A servo motor in a robot's wrist drives a belt, and this part carries the motor and lets it slide to tension the belt. Distances are from the driven pulley's axis. The motor's axis is at 145 mm; it has a 60 mm square flange 7 mm thick, a 50 mm pilot 3 mm high and four 5.5 mm holes on a 70 mm circle. It hangs in a 64 mm square window of an aluminium housing, with its face level with the floor round the window. That floor has M4 threads at 104 mm, 32 mm to each side, and at 148 mm, 38 mm to each side. The pocket is 99 mm wide with a round end at 192.5 mm, and the belt runs 9.5 mm above the floor. Peak belt pull is 240 N. 300 a year.

The piece is flat, so it is laser cut from S235, tapped and zinc plated. Five millimetres of thickness takes the motor's 3 mm pilot, gives M5 six turns of thread and stays 4.5 mm below the belt. The motor's screws come from its own side: 7 mm of flange and 5 mm of plate make 12 mm, so a standard length ends flush.

Four slots, 4.5 mm wide, give 1 mm of travel each way. The motor has 2 mm of room in its window and the plate 2.3 mm at the pocket's round end, so neither touches.

Friction holds the setting. M4 screws tightened to 3 N m clamp with about 3.7 kN each, and 4 x 3.7 x 0.15 = 2.2 kN resists a belt pull of 240 N. The outline follows the pocket, 92 mm wide, so the plate cannot go in the wrong way round.

The model, in CadQuery:

```python
"""J5 motor plate."""

import cadquery as cq

CLEARANCE = {3: 3.4, 4: 4.5, 5: 5.5, 6: 6.6, 8: 9, 10: 11, 12: 13.5}

# J5, with flying leads
MOTOR_PILOT = 50
MOTOR_CIRCLE = 70
MOTOR_SCREW = 5
FORK_ROOM_R = 50
NEAR_COVER = 142
TILT_PLATE_SCREWS = [(104, -32), (104, 32), (148, -38), (148, 38)]
PULLEY_TEETH = 20
BELT_PITCH = 5
BELTS = (390, 495)
PLATE_THICK = 5
TILT_MOTOR_X = (BELTS[0] - PULLEY_TEETH * BELT_PITCH) / 2


def stadium(length, radius):
    return cq.Workplane("XY").center(length / 2, 0).slot2D(length + 2 * radius, 2 * radius)


def motor_plate(x, screws, cover):
    """Slots let the motor slide to tension its belt."""
    x0 = screws[0][0] - 9
    block = (
        cq.Workplane("XY", origin=(x0, 0, 0))
        .box(300 - x0, 92, PLATE_THICK, centered=(False, True, False))
        .edges("|Z")
        .fillet(4)
    )
    shape = stadium(cover, FORK_ROOM_R - 1.8).extrude(PLATE_THICK).intersect(block)
    pilot = cq.Workplane("XY", origin=(x, 0, 0)).circle((MOTOR_PILOT + 0.3) / 2).extrude(PLATE_THICK)
    slots = cq.Workplane("XY").pushPoints(screws).slot2D(2 + CLEARANCE[4], CLEARANCE[4]).extrude(PLATE_THICK)
    motor_screws = (
        cq.Workplane("XY", origin=(x, 0, 0))
        .polarArray(MOTOR_CIRCLE / 2, 45, 360, 4)
        .circle(MOTOR_SCREW / 2)
        .extrude(PLATE_THICK)
    )
    return shape.cut(pilot).cut(slots).cut(motor_screws)


def j5_plate():
    return motor_plate(TILT_MOTOR_X, TILT_PLATE_SCREWS, NEAR_COVER)


result = j5_plate()
```
